We need a brace for the corner where each front leg of a tracked mower meets its track beam. 600 a year.

Datum: the beam's inner top edge, x outward, z up. The beam's top is level; its edge is rounded at 9 mm radius, so the flat starts at x = 9. The leg is a tube 50 mm wide along the beam, welded to the beam's inner side. Its outer face passes x = -8.3 at z = 0 and leans inward by 21 degrees as it rises. A square tube on the beam starts at x = 41.5 and must stay clear.

Worst case: half the machine's weight, 1.6 kN, pushes up on the track 64 mm outside the datum. That closes the corner with about 100 N m. Mud and stones reach it.

The corner is being closed, so the brace works in compression between the leg's face and the beam's top. A flat plate standing across the corner does that with two weld lines and no bends. It is laser cut from 6 mm S235, which welds to both neighbours without special care.

One edge follows the leg's 21 degree lean up to z = 54. The lower edge runs out to x = 36, which leaves 5.5 mm to the square tube. From the end of the rounding that gives 27 mm of seat on the flat.

If this seat alone took the 100 N m, at 22 mm from the beam's side, it would carry 4.5 kN. Over 27 × 6 mm that is 28 MPa. The outer end is 4 mm high, so the tip isn't a feather edge that burns away in welding.

The model, in build123d:

```python
"""Leg gusset. From the beam's inner top edge, drawn lying flat: x outward, y up (the brief's z), its thickness half to each side of z = 0."""

from math import acos, dist, radians, tan
from build123d import *

RAIL = 50
RAIL_X = 385
RAIL_Z = 397
RAIL_OUT = RAIL_X + RAIL / 2
RAIL_TOP = RAIL_Z + RAIL / 2
LEG_ANGLE = 21
LEG_GUSSET = (36, 54, 6)
TRACK_X = 576
BEAM_W = 128
BEAM_TOP = 178
BEAM_IN = TRACK_X - BEAM_W / 2


def corners(points):
    """Points (u, v), (u, v, "C", chamfer) or (u, v, "R", radius) as a path of (point, radius of the arc that ends there; + turns left)."""
    path = []
    for k, (u, v, *kind) in enumerate(points):
        if not kind:
            path.append(((u, v), 0))
            continue
        here = Vector(u, v)
        a, b = [(Vector(*points[n][:2]) - here).normalized() for n in (k - 1, (k + 1) % len(points))]
        back = kind[1] if kind[0] == "C" else kind[1] / tan(acos(a.dot(b)) / 2)
        radius = 0 if kind[0] == "C" else kind[1] * (1 if b.cross(a).Z > 0 else -1)
        path += [(tuple(here + a * back)[:2], 0), (tuple(here + b * back)[:2], radius)]
    return path


def outline(points):
    """The sketch inside such points."""
    path = corners(points)
    if sum(a[0] * b[1] - a[1] * b[0] for (a, _), (b, _) in zip(path, path[1:] + path[:1])) < 0:
        path = corners(points[::-1])
    with BuildSketch() as sketch:
        with BuildLine():
            for (a, _), (b, radius) in zip(path, path[1:] + path[:1]):
                if dist(a, b) > 1e-6:
                    RadiusArc(a, b, -radius) if radius else Line(a, b)
        make_face()
    return sketch.sketch


def prism(sketch, plane, start, end, mode=Mode.ADD):
    """A sketch on a plane, extruded from start to end along the plane's normal."""
    extrude(plane.offset(start) * sketch, end - start, dir=plane.z_dir, mode=mode)


reach, high, t = LEG_GUSSET
on_face = lambda z: (RAIL_OUT + (RAIL_TOP - BEAM_TOP - z) * tan(radians(LEG_ANGLE)) - BEAM_IN, z)
with BuildPart() as part:
    prism(outline([on_face(0), (reach, 0), (reach, 4), on_face(high)]), Plane.XY, -t / 2, t / 2)

result = part.part
```
